A robot's hip is two of these, fixed back to back with one turned by 90°. Each swings about one servo. Datum: the servo's axis, with z = 0 midway between its faces.

- At z = +20 is the servo's horn: 22 mm across, with four M2 threads on a 16 mm circle.
- At z = -20 is a thrust face. A fixed bush, 7.7 mm in diameter, stands out of it; its 10 mm rim starts at z = -22.7. The bracket runs on this bush and must not bind.
- The joint face to the twin is 27 mm from the axis.
- The servo's head reaches 11.5 mm from the axis and its sides 16 mm. It turns 105° either way from pointing its head at the joint face.

A hard landing can drive the servo back with 2.1 N·m, and that torque goes through the bracket. Dry, some dust. Volume: 40 a year.

A fork carries the horn on one arm and the bush on the other, so the servo's own bearing isn't left to hold the leg alone. It is sintered PA12, printed on edge so that the layers run round both bends, where an arm would otherwise split off.

- Arms: 3.5 mm at the horn and 3.2 at the bush, where a 0.3 gap to the thrust face prevents binding.
- Horn: four screws carry 2.1 / (4 x 0.008) = 66 N each. A raised cradle stops the horn in line with the holes as it slides in.
- Base: 4 mm thick, its inner face 23 mm from the axis. At 105° the servo's side still clears its edge by 3 mm. 2.1 N·m twists it at 2100 / (0.3 x 25 x 4²) = 18 MPa, more at its holes: test a sample.
- Joint: two pegs, two inserts and two screw holes meet their mates in an equal bracket turned a quarter, so one shape serves both.

The part in CadQuery (millimetres):

```python
"""Hinge bracket. A fork about z: the arm at +z is screwed to the horn, the other runs on the idler bush."""

import math

import cadquery as cq

M2 = 2
M2_HOLE = 2.3
M2_SINK = 4.4
INSERT_D = 3
PEG_D, PEG_L, PEG_PLAY, LEAD_IN = 3, 2.5, 0.2, 0.4  # pegs locate, screws clamp
GRID = 8  # servos, brackets and plates share one grid of holes
CROSS = [(GRID, 0), (0, GRID), (-GRID, 0), (0, -GRID)]  # the horn's four holes
CENTRE_HOLE = 8
HORN_D = 22
HORN_Z = 20
HINGE_REACH, HINGE_BASE, HINGE_ARM, HINGE_HALF, HINGE_NOSE = 27, 4, 3.5, 12.5, 11.5
HINGE_OUT = HORN_Z + HINGE_ARM
HINGE_BEND, HINGE_TAPER, HINGE_TAPER_END = 6, 6, 19
HINGE_WINDOW = (20, 24.5, 9.5)  # from, to, width
HORN_SINK = 1.5
END_FLOAT, CRADLE = 0.3, (6, 13.5, 1.2)  # at the idler arm; from, to and height of the horn's stop
TWIN_PEG_D, TWIN_PEG_L, TWIN_PEG_AT = 2, 2, (9, 5)
BUSH_RECESS_D, BUSH_RECESS = 10.6, 1


def polar(centre, radius, angle):
    a = math.radians(angle)
    return (centre[0] + radius * math.cos(a), centre[1] + radius * math.sin(a))


def corners(x, y):
    return [(a * x, b * y) for a in (1, -1) for b in (1, -1)]


def peg(d=PEG_D, length=PEG_L):
    """Stands on z = 0, with a lead-in at its tip."""
    return cq.Workplane("XY").circle(d / 2).extrude(length).faces(">Z").edges().chamfer(LEAD_IN)


inner = HINGE_REACH - HINGE_BASE
shoulder = polar((0, 0), HINGE_NOSE, 90 + HINGE_TAPER)
fork = (
    cq.Workplane("XY")
    .moveTo(-HINGE_NOSE, 0)
    .threePointArc(polar((0, 0), HINGE_NOSE, 135), shoulder)
    .tangentArcPoint((HINGE_TAPER_END, HINGE_HALF), relative=False)
    .lineTo(HINGE_REACH, HINGE_HALF)
    .lineTo(HINGE_REACH, 0)
    .mirrorX()
    .extrude(HINGE_OUT, both=True)
    .edges("|Y and >X")
    .fillet(HINGE_BEND)
)
gap = (
    cq.Workplane("XY")
    .box(3 * HINGE_REACH, 3 * HINGE_REACH, 2 * HORN_Z + END_FLOAT)
    .edges("|Y")
    .fillet(HINGE_BEND - HINGE_ARM)
    .translate((inner - 1.5 * HINGE_REACH, 0, -END_FLOAT / 2))
)
fork = fork.cut(gap)
fork = (
    fork.edges()
    .filter(
        lambda e: abs(abs(e.Center().z + END_FLOAT / 2) - HORN_Z - END_FLOAT / 2) < 0.01
        and e.Center().x < inner - HINGE_BEND
    )
    .chamfer(LEAD_IN)
)

# the horn slides in until it lies in this cradle
cradle = (
    cq.Workplane("XY", origin=(CRADLE[0], 0, HORN_Z))
    .rect(CRADLE[1] - CRADLE[0], HORN_D, centered=(False, True))
    .extrude(-CRADLE[2])
    .cut(cq.Workplane("XY").circle((HORN_D + PEG_PLAY) / 2).extrude(HORN_Z))
)
fork = fork.union(cradle)

# cable windows through both bends
start, end, wide = HINGE_WINDOW
for z in (HINGE_OUT, -HINGE_OUT):
    window = cq.Workplane("XY").box(end - start, wide, 2 * (HINGE_ARM + 1))
    fork = fork.cut(window.translate(((start + end) / 2, 0, z)))

# arms
fork = (
    fork.copyWorkplane(cq.Workplane("XY", origin=(0, 0, HINGE_OUT)))
    .pushPoints(CROSS)
    .cboreHole(M2_HOLE, M2_SINK, HORN_SINK)
    .pushPoints([(2 * GRID, GRID), (2 * GRID, -GRID)])
    .hole(M2)
    .copyWorkplane(cq.Workplane("YX", origin=(0, 0, -HINGE_OUT)))
    .pushPoints([(0, 0)])
    .cboreHole(CENTRE_HOLE, BUSH_RECESS_D, BUSH_RECESS)
)
fork = (
    fork.edges("%CIRCLE")
    .filter(lambda e: abs(e.radius() - CENTRE_HOLE / 2) < 0.01)
    .edges("<Z")
    .chamfer(0.3)  # lead-in for the bush
)

# base: two pegs, two screws and two inserts meet their mates in a twin that is turned by a quarter
holes = (
    cq.Workplane("YZ", origin=(inner, 0, 0))
    .circle(CENTRE_HOLE / 2)
    .pushPoints(CROSS[0::2])
    .circle(INSERT_D / 2)
    .pushPoints(CROSS[1::2] + corners(GRID, 2 * GRID))
    .circle(M2_HOLE / 2)
    .pushPoints(corners(*TWIN_PEG_AT[::-1]))
    .circle((TWIN_PEG_D + PEG_PLAY) / 2)
    .pushPoints([(0, 2 * GRID), (0, -2 * GRID)])
    .slot2D(6, M2_HOLE)
    .extrude(HINGE_BASE)
)
fork = fork.cut(holes)
for y, z in corners(*TWIN_PEG_AT)[0::3]:
    pin = peg(TWIN_PEG_D, TWIN_PEG_L).rotate((0, 0, 0), (0, 1, 0), 90)
    fork = fork.union(pin.translate((HINGE_REACH, y, z)))

result = fork
```
